- Holds the moving end of a drag chain behind a machine's head, and two cable sockets.
- Datum: x from the head's middle, y rearward from its back plate, z from that plate's lower edge.
- Back plate: M4 threads at x -26 and 19, z 292; a 24 wide opening behind the sockets, z 244 to 293.
- Sockets: 16 mm round, at x 0, z 256 and 281, facing the rear.
- Chain's end piece: underside at z 308.8, two M4 screws at x 6, y 76 and 92.
- The last chain link reaches left from its pin at x -12, between y 64 and 104, and must swing freely.
- Chain and lines bring about 0.5 kg, accelerated at 12 m/s².
- One to a machine, 300 a year.

Two faces are needed, one upright for the sockets and one level for the chain, so an angle with a single bend does both jobs.

It is 3 mm DC01 steel, laser cut, bent and powder coated black. The chain's 5 N sits 84 mm out. Taking only the 32 mm wide nose, the shelf sags about 0.07 mm. The 6 N sideways is small for two M4 screws 45 mm apart.

The level leg is 62 mm wide at the bend. From y 58 outward its left half is cut away, so the last link can swing below the shelf's surface. On the nose that remains, two clinched M4 nuts take the end piece from above.

The upright leg reaches down to z 243 and covers the plate's opening. Its two 16.4 mm holes hold the sockets, so their wires pass straight through to the front.

CAD program (build123d, mm):

```python
"""Chain shelf. Carries the chain's moving end and the head's two sockets. The back plate's rear face lies at y = 10 here, so each y is 10 more than in the brief."""

import math
from build123d import *

UP = (0, 0, 1)
RIGHT = (1, 0, 0)
FRONT = (0, -1, 0)
SIDES = (-1, 1)
CUT = Mode.SUBTRACT
CLEAR = {3: 3.4, 4: 4.5, 5: 5.5, 6: 6.6, 8: 9}
CLINCH = {3: (4.2, 6.3, 1.5), 4: (5.4, 7.9, 2)}  # shank, body, height
SHEET, BEND_R = 1.5, 1.5
SOCKET_D = 16
CHAIN_Y, CHAIN_Z, CHAIN_START, LINK_PITCH, LINK_H, LINK_W = 510, 595, 113, 25, 19, 40
LINKS = 24
LINKS_LYING = 12
LINKS_BENT = 6
CHAIN_END_SCREWS = [(18, s * 8) for s in SIDES]
HEAD_Y, HEAD_Z = 416, 370
Z_PLATE_Y = (-1, 10)
HEAD_SOCKETS_Z = (256, 281)
SHELF_X, SHELF_NOSE_X, SHELF_T, SHELF_SCREWS = (-36, 26), -6, 3, [(-26, 292), (19, 292)]


def facing(spot, way, x_way=None):
    """A place whose z points along way."""
    return Plane(origin=spot, x_dir=x_way, z_dir=way).location


def turned(profile, spots=((0, 0, 0),), way=UP, mode=Mode.ADD):
    """A profile of (radius, height) revolved at each spot."""
    body = Solid.revolve(Face(Wire.make_polygon([(r, 0, z) for r, z in profile])), 360, Axis.Z)
    with Locations(*(facing(spot, way) for spot in spots)):
        add(body, mode=mode)


def holes(spots, way, d, depth, sink=None, lead_in=0):
    """Holes into the face that looks along way; sink is a counterbore's diameter and depth."""
    mouth = [(sink[0] / 2, 0), (sink[0] / 2, -sink[1]), (d / 2, -sink[1])] if sink else [(d / 2 + lead_in, 0), (d / 2, -lead_in)] if lead_in else [(d / 2, 0)]
    turned([(0, 0), *mouth, (d / 2, -depth), (0, -depth)], spots, way, CUT)


def outline(corners):
    """A flat shape from corners (u, v) or (u, v, radius)."""
    with BuildSketch() as shape:
        Polygon(*(c[:2] for c in corners), align=None)
        for u, v, r in (c for c in corners if len(c) == 3):
            fillet(vertices().sort_by_distance((u, v, 0))[0], r)
    return shape.sketch


def bent_section(skin, t=SHEET, r=BEND_R):
    """The section of bent sheet: its outer skin turns left at each corner."""
    points = [Vector(p) for p in skin]
    inward = [Vector(a.Y - b.Y, b.X - a.X).normalized() for a, b in zip(points, points[1:])]
    inner = [p + (m + n) * (t / (1 + m.dot(n))) for p, m, n in zip(points, inward[:1] + inward, inward + inward[-1:])]
    rounded = lambda row, radius: [(p.X, p.Y, radius) if 0 < k < len(row) - 1 else (p.X, p.Y) for k, p in enumerate(row)]
    return outline(rounded(points, r + t) + rounded(inner, r)[::-1])


def along_x(shape, xs, mode=Mode.ADD):
    """A shape drawn in (y, z), extruded between two x."""
    extrude(Plane.YZ.offset(min(xs)) * shape, abs(xs[1] - xs[0]), dir=RIGHT, mode=mode)


def along_z(shape, zs, mode=Mode.ADD):
    extrude(Plane.XY.offset(min(zs)) * shape, abs(zs[1] - zs[0]), dir=UP, mode=mode)


def at_y(y, spots):
    return [(x, y, z) for x, z in spots]


def at_z(z, spots):
    return [(x, y, z) for x, y in spots]


def chain_angles(lying, bent):
    """Each link's angle when so many lie flat before the bend and so many form it."""
    return [180 * min(max((k + 1 - lying) / bent, 0), 1) for k in range(LINKS)]


def chain_pins(angles):
    pins = [(CHAIN_START, CHAIN_Z)]
    for a in map(math.radians, angles):
        pins.append((pins[-1][0] - LINK_PITCH * math.cos(a), pins[-1][1] + LINK_PITCH * math.sin(a)))
    return pins


CHAIN_ANGLES = chain_angles(LINKS_LYING, LINKS_BENT)
CHAIN_PINS = chain_pins(CHAIN_ANGLES)
SHELF_Z = CHAIN_PINS[-1][1] - LINK_H / 2 - HEAD_Z
SHELF_NUTS = [(CHAIN_PINS[-1][0] + x, CHAIN_Y - HEAD_Y + y) for x, y in CHAIN_END_SCREWS]

rear, middle = Z_PLATE_Y[1], CHAIN_Y - HEAD_Y
with BuildPart() as shelf:
    along_x(bent_section([(middle + LINK_W / 2, SHELF_Z), (rear, SHELF_Z), (rear, HEAD_SOCKETS_Z[0] - 13)], SHELF_T, SHELF_T), SHELF_X)
    neck, end = middle - LINK_W / 2 - 6, middle + LINK_W / 2
    along_z(outline([(SHELF_X[0], neck), (SHELF_NOSE_X, neck, 4), (SHELF_NOSE_X, end), (SHELF_X[0], end)]), (SHELF_Z - SHELF_T, SHELF_Z), CUT)  # for the last link
    holes(at_y(rear, SHELF_SCREWS), FRONT, CLEAR[4], SHELF_T)
    holes([(0, rear, z) for z in HEAD_SOCKETS_Z], FRONT, SOCKET_D + 0.4, SHELF_T)
    holes(at_z(SHELF_Z, SHELF_NUTS), UP, CLINCH[4][0], SHELF_T)

result = shelf.part
```
